Datum: steering axis x = 0, floor z = 0, y outwards from the truck's centre plane.

- Side wall of a pallet truck's tower. It ties the tower's top to the right fork.
- It stands on the fork's flat top at z = 80 and ends under the top cap. The cap's lower edge is at z = 498 over the flanges; over the bends and the wall it rises outwards, square to the wall, to z = 502.9 at the outer face.
- Its outer face leans inwards by 18 degrees, from y = 324 at the foot to y = 188 at the top.
- It spans x = 82 to 222. The cap's outer edges, which it continues, have a 15.8 mm radius.
- The tower's front and rear plates end 27 mm inside the outer face, measured square to it, and are welded on there.
- A level boss, 41 mm in diameter, passes through across the truck at x = 174, z = 127.
- Load: up to 11 kN of pull along the post.
- Indoor use, 2,000 a year.

One bent U gives the wall and both corners without a seam along the edges. It is laser-cut from 4.76 mm S355 and bent with an 11 mm inside radius, which gives the cap's 15.8 mm outside. The flanges are 27 mm deep and meet the front and rear plates.

The boss is level but the wall leans, so its hole can't be round. It needs 41 / cos 18° + 4.76 × tan 18° = 44.7 mm along the slope; the slot is 45 × 41.3 mm. It ends 11.6 mm short of the bend. Through the slot the section is about 630 mm², so 11 kN gives 18 MPa.

The flange ends are cut at 18 degrees and sit level on the fork. A laser cuts the wall's foot square, so it touches with its inner edge and stays 1.5 mm open outside, where the weld goes in. In the two bends the cut lies higher and leaves up to 4.9 mm open outside, which the weld must fill.

CAD program (FreeCAD, mm):

```python
"""Right post, drawn upright, before it leans by 18 degrees.

The origin is on the outer face at the foot: 152 from the steering axis,
324 from the truck's centre plane and 80 above the floor.
x points to the fork tips, y into the tower and z up along the post.
"""

from math import cos, radians, sqrt, tan

import FreeCAD as App
import Part
from FreeCAD import Vector

T5 = 4.76
FORK_TOP = 80
REAR_X = 82
FRONT_X = 222
SKIRT_Z = 498
TOWER_X, TOWER_L = (REAR_X + FRONT_X) / 2, FRONT_X - REAR_X
POST_LEAN = 18
POST_FLANGE = 27
POST_BEND = 11
EDGE_R, SLOPE = POST_BEND + T5, tan(radians(POST_LEAN))
SHAFT_X = 174
SHAFT_Z = 127
BOSS_D = 41


def line(x1, y1, x2, y2):
    return Part.LineSegment(Vector(x1, y1, 0), Vector(x2, y2, 0)).toShape()


def channel(width, depth, t, radius):
    """The section of a bent U, its back on the x axis."""
    w, outer = width / 2, radius + t

    def bend(side, r):
        x, d = w - outer, r * sqrt(0.5)
        return Part.Arc(
            Vector(side * (x + r), outer, 0),
            Vector(side * (x + d), outer - d, 0),
            Vector(side * x, outer - r, 0),
        ).toShape()

    return Part.Face(Part.Wire([
        line(-w, depth, -w, outer),
        bend(-1, outer),
        line(outer - w, 0, w - outer, 0),
        bend(1, outer),
        line(w, outer, w, depth),
        line(w, depth, w - t, depth),
        line(w - t, depth, w - t, outer),
        bend(1, radius),
        line(w - outer, t, outer - w, t),
        bend(-1, radius),
        line(t - w, outer, t - w, depth),
        line(t - w, depth, -w, depth),
    ]))


def upright_slot(x, z, length, diameter, depth):
    """A slot along z, cut from the outer face into the tower."""
    r = diameter / 2
    top, bottom = z + length / 2 - r, z - length / 2 + r
    a, b = Vector(x + r, 0, top), Vector(x - r, 0, top)
    c, d = Vector(x - r, 0, bottom), Vector(x + r, 0, bottom)
    wire = Part.Wire([
        Part.Arc(a, Vector(x, 0, top + r), b).toShape(),
        Part.LineSegment(b, c).toShape(),
        Part.Arc(c, Vector(x, 0, bottom - r), d).toShape(),
        Part.LineSegment(d, a).toShape(),
    ])
    return Part.Face(wire).extrude(Vector(0, depth, 0))


def make_right_post():
    rise, shaft = ((z - FORK_TOP) / cos(radians(POST_LEAN)) for z in (SKIRT_Z, SHAFT_Z))
    ends = [(-1, EDGE_R * SLOPE), (EDGE_R, EDGE_R * SLOPE), (30, 30 * SLOPE)]
    outline = ends + [(y, z + rise) for y, z in reversed(ends)]
    points = [Vector(-100, y, z) for y, z in outline]
    side = Part.Face(Part.makePolygon(points + points[:1])).extrude(Vector(200, 0, 0))
    tongue_l = TOWER_L - 2 * EDGE_R
    tongue = Part.makeBox(tongue_l, T5, 10, Vector(-tongue_l / 2, 0, T5 * SLOPE))
    slot = upright_slot(
        SHAFT_X - TOWER_X, shaft + T5 / 2 * SLOPE, BOSS_D + 4, BOSS_D + 0.3, T5
    )
    return (
        channel(TOWER_L, POST_FLANGE, T5, POST_BEND)
        .extrude(Vector(0, 0, 500))
        .common(side)
        .fuse(tongue)
        .cut(slot)
        .removeSplitter()
    )


result = make_right_post()
Part.show(result)
```
